This nut sets the preload of two tapered roller bearings on a heavy pivot shaft and keeps the shaft in its housing. Measured from the outer face of the rear bearing (70 mm bore), the shaft's 70 mm journal stands 1 mm proud, and its M68 x 2 thread runs from 7 to 47 mm. The housing ends at 15 mm, and a lip seal for an 85 mm track lies inside it from 4 to 14 mm. The leg's 102 kN side load, through the bearings' taper, pulls the shaft against the nut with up to 56 kN. A fitter must be able to turn it from the end, lock it at any angle and close its open end with a 92 mm cover on six M4 screws on an 80 mm circle. It works indoors near the floor; 360 are needed each year.

One turned piece can do two jobs here: press the bearing and carry the seal. So the nut has an 85 mm nose, 18 mm long, that passes through the seal, and a 105 mm body that starts 3 mm clear of the housing.

The nose is bored to 74 mm for its first 10 mm, to pass the proud journal. Inside its chamfers it still bears on about 870 mm², so 56 kN presses with 64 N/mm². C45 is ample for that, and it is zinc plated against damp from the floor.

Six half-round slots, 12 mm wide at the rim and 10 mm deep, take a spanner from the end, where there is room. They stop 47 mm from the centre, just outside the cover. The spanner needs round pins, just under 12 mm thick and on a 106 mm circle; 12 mm square teeth don't go in. An M10 set screw through the body locks the nut wherever the preload comes right. The nut is 48 mm long, so the shaft's end stays 1 mm below the face and the cover lies flat.

CAD program (CadQuery, mm):

```python
"""Shaft nut."""

import cadquery as cq

EDGE = 1
SHAFT_SEAL_BORE = 85
NUT_NOSE = 18
NUT_D = 105
NUT_L = 48
NUT_SLOT = 12
NUT_SET_Z = 30
SHAFT_THREAD = 68
NUT_COVER_SCREWS = (80, 6)  # pitch circle diameter, count
NUT_COVER_TAP = 7
NUT_SLOT_ROOT, NUT_SLOT_DEEP = 47, 10


def tapped(d, pitch, depth):
    """A blind tapped hole from z = 0 down: the thread, and the core hole under it."""
    core = round(d - pitch + 0.001, 1)
    drilled = depth + 2.5 * pitch
    return (
        cq.Workplane("XZ")
        .polyline([
            (0, 0),
            (d / 2, 0),
            (d / 2, -depth),
            (core / 2, -depth),
            (core / 2, -drilled),
            (0, -drilled - 0.3 * core),
        ])
        .close()
        .revolve(360, (0, 0, 0), (0, 1, 0))
    )


nose, outside = SHAFT_SEAL_BORE / 2, NUT_D / 2
recess, bore = 74 / 2, SHAFT_THREAD / 2

# The turned piece with its corners broken
body = (
    cq.Workplane("XZ")
    .polyline([
        (nose - EDGE, 0),
        (nose, EDGE),
        (nose, NUT_NOSE),
        (outside - EDGE, NUT_NOSE),
        (outside, NUT_NOSE + EDGE),
        (outside, NUT_L - 3),
        (outside - 3, NUT_L),
        (bore + EDGE, NUT_L),
        (bore, NUT_L - EDGE),
        (bore, 10 + EDGE),
        (bore + EDGE, 10),
        (recess, 10),
        (recess, EDGE),
        (recess + EDGE, 0),
    ])
    .close()
    .revolve(360, (0, 0, 0), (0, 1, 0))
)

# Spanner slots
slots = (
    cq.Workplane("XY", origin=(0, 0, NUT_L))
    .polarArray(NUT_SLOT_ROOT + NUT_SLOT, 30, 360, 6)
    .slot2D(2 * NUT_SLOT, NUT_SLOT)
    .extrude(-NUT_SLOT_DEEP)
)

# Radial hole, through one side only
set_hole = cq.Workplane("YZ", origin=(0, 0, NUT_SET_Z)).circle(10 / 2).extrude(NUT_D)

# Tapped holes for the cover screws
screw_hole = tapped(4, 0.7, NUT_COVER_TAP).val()
screw_circle, screw_count = NUT_COVER_SCREWS
screw_holes = (
    cq.Workplane("XY", origin=(0, 0, NUT_L))
    .polarArray(screw_circle / 2, 0, 360, screw_count)
    .eachpoint(lambda loc: screw_hole.moved(loc), True)
)

result = body.cut(slots).cut(set_hole).cut(screw_holes)
```
